The user tightens this knob by hand to hold a tilting table at its angle.

- It clamps a bracket 6.5 mm thick, under a 1.6 mm washer, against a casting with an M6 thread usable for 11 mm.
- 50 N on the table's edge must not turn it. At a friction of 0.2 that takes 830 N of clamping, or about 1 Nm on the screw.
- The table's front edge stands 8.9 mm further forward than the washer's face. Up to there, table and bracket come as close as 13 mm to the screw's axis at some tilt. In front of that the space is free.
- It is turned with dusty fingers, often several times an hour.
- The maker needs 20,000 a year.

1 Nm by hand calls for a head wider than the 26 mm that would fit under the table. The head is therefore 33 mm across and stands in front of the table, on a stem about 14 mm thick and 18 mm long. At the rim the fingers then need 1 / 0.0165 = 61 N in all.

The body is bakelite, pressed round the head of an M6 x 45 hexagon bolt. The hexagon can't turn in the plastic, and it sits near the knob's face, so the torque goes into the bolt right where the hand applies it. 17 mm of thread stand out. After washer and bracket, 8.9 mm engage in the casting.

Six shallow flutes run from the face to 1 mm short of the rim for grip. A ring-shaped hollow behind the rim keeps the thick head from being solid. The mould parts where the knob is widest, and both sides taper away from there.

The model, in FreeCAD:

```python
"""Lock knob."""

import math
import FreeCAD as App
import Part
from FreeCAD import Vector

LOCK_BOLT_L, LOCK_STUD, LOCK_WIDEST = 45, 17, 25
Z_AXIS = Vector(0, 0, 1)


def turned(*profile, bulge=None):
    """The solid that a half section of (radius, z) sweeps about Z.

    The section closes with a line, or with an arc through the point bulge.
    """
    points = [Vector(r, 0, z) for r, z in profile]
    if bulge is None:
        closing = Part.LineSegment(points[-1], points[0])
    else:
        closing = Part.Arc(points[-1], Vector(bulge[0], 0, bulge[1]), points[0])
    wire = Part.Wire(Part.makePolygon(points).Edges + [closing.toShape()])
    return Part.Face(wire).revolve(Vector(), Z_AXIS, 360)


def arc_middle(rim, end):
    """The middle of the arc that leaves the rim parallel to Z and runs to the end."""
    dx, dz = rim[0] - end[0], end[1] - rim[1]
    radius = (dx**2 + dz**2) / (2 * dx)
    half = math.atan2(dz, radius - dx) / 2
    return rim[0] - radius + radius * math.cos(half), rim[1] + radius * math.sin(half)


def lock_dome(inset=0.0):
    rim, face = (16.5 - inset, LOCK_WIDEST), (10.5 - inset / 2, 35 - inset)
    return turned(face, (0, face[1]), (0, LOCK_WIDEST), rim, bulge=arc_middle(rim, face))


def shank(d, length):
    tip = min(0.12 * d, 0.6)
    return turned((0, 0), (0, -length), (d / 2 - tip, -length), (d / 2, tip - length), (d / 2, 0))


def hexagon(d, high):
    """A chamfered hexagon for the thread d, standing on z = 0."""
    flats = {4: 7, 5: 8, 6: 10, 8: 13}[d]
    radius = flats / 2 / math.cos(math.pi / 6)
    corners = [
        Vector(radius * math.cos(i * math.pi / 3), radius * math.sin(i * math.pi / 3), 0)
        for i in range(6)
    ]
    body = Part.Face(Part.makePolygon(corners + corners[:1])).extrude(Vector(0, 0, high))
    return body.common(
        turned((0, 0), (flats / 2, 0), (0.6 * flats, 0.08 * flats), (0.6 * flats, high - 0.08 * flats), (flats / 2, high), (0, high))
    )


def make_hex_bolt(d, length):  # ISO 4017
    return hexagon(d, {4: 2.8, 5: 3.5, 6: 4, 8: 5.3}[d]).fuse(shank(d, length))


# six shallow flutes run from the face to 1 mm short of the rim
low, high = LOCK_WIDEST + 1, LOCK_WIDEST + 13
narrow = 4.6 / 2
wide = narrow + 12 * math.tan(math.radians(3))
length = 20 - 4.6
inner = -17 + length / 2
section = Part.makePolygon([
    Vector(-narrow, inner, low),
    Vector(narrow, inner, low),
    Vector(wide, inner, high),
    Vector(-wide, inner, high),
    Vector(-narrow, inner, low),
])
flute = (
    Part.makeCone(narrow, wide, 12, Vector(0, inner, low), Z_AXIS, 180)
    .fuse(Part.Face(section).extrude(Vector(0, -length, 0)))
    .cut(lock_dome(1))
)
# the first flute points to -Y and turns to -12 degrees from +X
flutes = [flute.rotated(Vector(), Z_AXIS, 90 - 12 + 60 * i) for i in range(6)]

rim, skirt = (16.5, LOCK_WIDEST), (15, 18.5)
knob = turned(
    rim, (0, LOCK_WIDEST), (0, 0), (6.5, 0), (7, 18), (9.5, 22), (9.7, 24), (12.6, 24), (13, 18.5), skirt,
    bulge=arc_middle(rim, skirt),
).fuse(lock_dome())
for flute in flutes:
    knob = knob.cut(flute)
knob = knob.cut(make_hex_bolt(6, LOCK_BOLT_L).translated(Vector(0, 0, LOCK_BOLT_L - LOCK_STUD)))

result = knob.removeSplitter()
Part.show(result)
```
